Close the rear of a dial gauge's case against dust and oil, so that it can still be opened for repair. The case is an aluminium ring, 52 mm outside and 39 mm inside, with a flat rear face. It has four M2 threads on a 21.5 mm radius, at 55°, 145°, 235° and 325°. Inside, two screw heads near the rim come within 0.2 mm of that face; at the middle the nearest moving part is over 2 mm away. The mechanic holds the gauge in his hand, so allow for a thumb pressing with 50 N. No pressure is held. 8,000 a year.

Nothing inside reaches past the case's rear face, so a flat disc will do, without any dishing. It is 52 mm across, flush with the case.

I choose 1 mm steel sheet. Resting on the edge of the 39 mm opening, it gives only about 0.05 mm at the middle under a 50 N thumb, and less towards the rim, where the screw heads are close. Aluminium of the same thickness would give three times as much.

One stamping makes the disc and its four holes. These are 2.4 mm for M2 screws, which absorbs the spread between punched holes and drilled threads. Mild steel would rust in oily, sweaty hands, so the disc is tumbled to take off the burrs and then nickel plated.

The part in CadQuery (millimetres):

```python
"""Back."""

from math import cos, radians, sin
import cadquery as cq

SCREW_HOLE = 2.2
CASE_D = 52
BACK_T = 1
SCREW_R, BACK_ANGLES = 21.5, (55, 145, 235, 325)


def polar(r, angle):
    return r * cos(radians(angle)), r * sin(radians(angle))


BACK_SCREWS = [polar(SCREW_R, a) for a in BACK_ANGLES]

result = (
    cq.Workplane("XY")
    .circle(CASE_D / 2)
    .pushPoints(BACK_SCREWS)
    .circle(SCREW_HOLE / 2 + 0.1)
    .extrude(BACK_T)
)
```
